- Clear pane over the display, lamps and infrared port of a wall-mounted energy meter. It can't be removed from outside without visible damage, and keeps dust out to IP51.
- It closes an opening in the polycarbonate cover: 120 x 82.5 mm, with 8 mm radii at the lower corners and 3 mm at the upper ones. The cover's wall is 2.5 mm thick, and flat behind for 3.5 mm along the opening's sides, but for only 1.5 mm at its upper left corner.
- Parts of the display frame stand 7.4 mm behind the cover's front.
- Port: from the opening's lower left corner, its centre is 81.5 mm right and 13.5 mm up. An emitter and a receiver sit 6 mm to either side of that point and work at 940 nm. Users must see and feel where to hold a reader.
- Yearly need: 50,000.

The pane must be clear, tight and impossible to lift out from the front. Clear polycarbonate, the cover's own polymer, can be welded to it ultrasonically, which needs no gasket or screws.

- **Flange:** it reaches 3 mm past the opening's sides behind the wall, and about 1.1 mm past its upper corners, so the window goes in from inside and can't be pulled out forward.
- **Weld:** a 0.5 mm ridge on the flange melts first and joins all the way round. A 0.4 mm deep groove just inside it catches the melt before it reaches the visible edge. At the two upper corners the ridge is only 0.4 mm high, so it starts to melt 0.1 mm after the rest. Its full foot would hang 0.14 mm over the groove there, which can't be moulded, so the groove is cut straight up through it.
- **Pane:** 1.8 mm thick and 0.15 mm clear of the opening on each side. Its face lies 0.7 mm below the cover's front.
- **Depth:** the flange ends 4.5 mm behind the front, 2.9 mm clear of the display frame.
- **Port:** a raised frame of 38 x 21 mm, 1 mm high, marks the place. The oval ridge inside it leaves 21 x 7.5 mm flat, so the middle of each beam passes through plain pane.

It is injection moulded in a polished tool.

CAD program (FreeCAD, mm):

```python
"""Window, drawn as welded into the cover.

For the piece as moulded, with its ridge and groove, set welded to False.
x runs right from the middle of the meter, y up from its foot, z out from the wall:
the opening's lower left corner is at (-65.5, 125.5), the cover's front at z = 75.
"""

import math

import FreeCAD as App
import Part
from FreeCAD import Vector

FRONT = 75
WALL = 2.5
WINDOW = (-65.5, 54.5, 125.5, 208)
PORT_AT = (16, 139)
RELIEF = 0.7


# An outline is a list of corner arcs, counterclockwise: (x, y, radius, start, end)


def span(x0, x1, y0, y1, low, high):
    """A rectangle by its edges, with the radii of its low and high corners."""
    return [
        (x1 - low, y0 + low, low, -90, 0),
        (x1 - high, y1 - high, high, 0, 90),
        (x0 + high, y1 - high, high, 90, 180),
        (x0 + low, y0 + low, low, 180, 270),
    ]


def window_outline(grow):
    x0, x1, y0, y1 = WINDOW
    return span(x0 - grow, x1 + grow, y0 - grow, y1 + grow,
                8 + grow, 3 + max(grow, 2.5 * grow))


def port_outline(length, width, r):
    x, y = PORT_AT
    return span(x - length / 2, x + length / 2, y - width / 2, y + width / 2, r, r)


def port_slot(length, width):
    x, y = PORT_AT
    r = width / 2
    reach = length / 2 - r
    return [(x + reach, y, r, -90, 90), (x - reach, y, r, 90, 270)]


def wire(outline, z, inset=0):
    """Joins the corner arcs with lines at height z, moved inwards by the inset."""
    arcs = []
    for x, y, r, start, end in outline:
        points = []
        for angle in (start, (start + end) / 2, end):
            a = math.radians(angle)
            points.append(Vector(x + (r - inset) * math.cos(a),
                                 y + (r - inset) * math.sin(a), z))
        arcs.append(points)
    edges = []
    for i, points in enumerate(arcs):
        following = arcs[(i + 1) % len(arcs)]
        edges.append(Part.Arc(*points).toShape())
        edges.append(Part.LineSegment(points[2], following[0]).toShape())
    return Part.Wire(edges)


def rise(z0, z1, taper, outline):
    """A solid on the outline from z0 to z1, narrowing by the draft."""
    if not taper:
        return Part.Face(wire(outline, z0)).extrude(Vector(0, 0, z1 - z0))
    inset = abs(z1 - z0) * math.tan(math.radians(taper))
    return Part.makeLoft([wire(outline, z0), wire(outline, z1, inset)], True, True)


welded = True

face, seat = FRONT - RELIEF, FRONT - WALL
window = rise(seat, seat - 2, 0, window_outline(3))  # weld flange
if not welded:  # the energy director, and the trap that takes its melt
    window = window.fuse(rise(seat, seat + 0.5, 30, window_outline(1.9)))
    window = window.cut(rise(seat + 0.5, seat, 30, window_outline(1.4)))
    # cut from above, as the ridge's foot would overhang the trap at the upper corners
    trap = rise(seat + 0.5, seat - 0.4, 0, window_outline(1))
    window = window.cut(trap.cut(rise(seat + 0.5, seat - 0.4, 0, window_outline(0.4))))
window = window.fuse(rise(seat, face, 0, window_outline(-0.15)))
window = window.cut(rise(seat - 2, seat, 0, window_outline(-2.2)))

# the raised rims narrow on both sides, so their openings widen upwards
frame = rise(face, face + 1, 15, port_outline(38, 21, 4.5))
frame = frame.cut(rise(face, face + 1, -15, port_outline(34.5, 17.5, 3)))
slot = rise(face, face + 1, 15, port_slot(23, 9.5))
slot = slot.cut(rise(face, face + 1, -15, port_slot(21, 7.5)))

result = window.multiFuse([frame, slot]).removeSplitter()
Part.show(result)
```
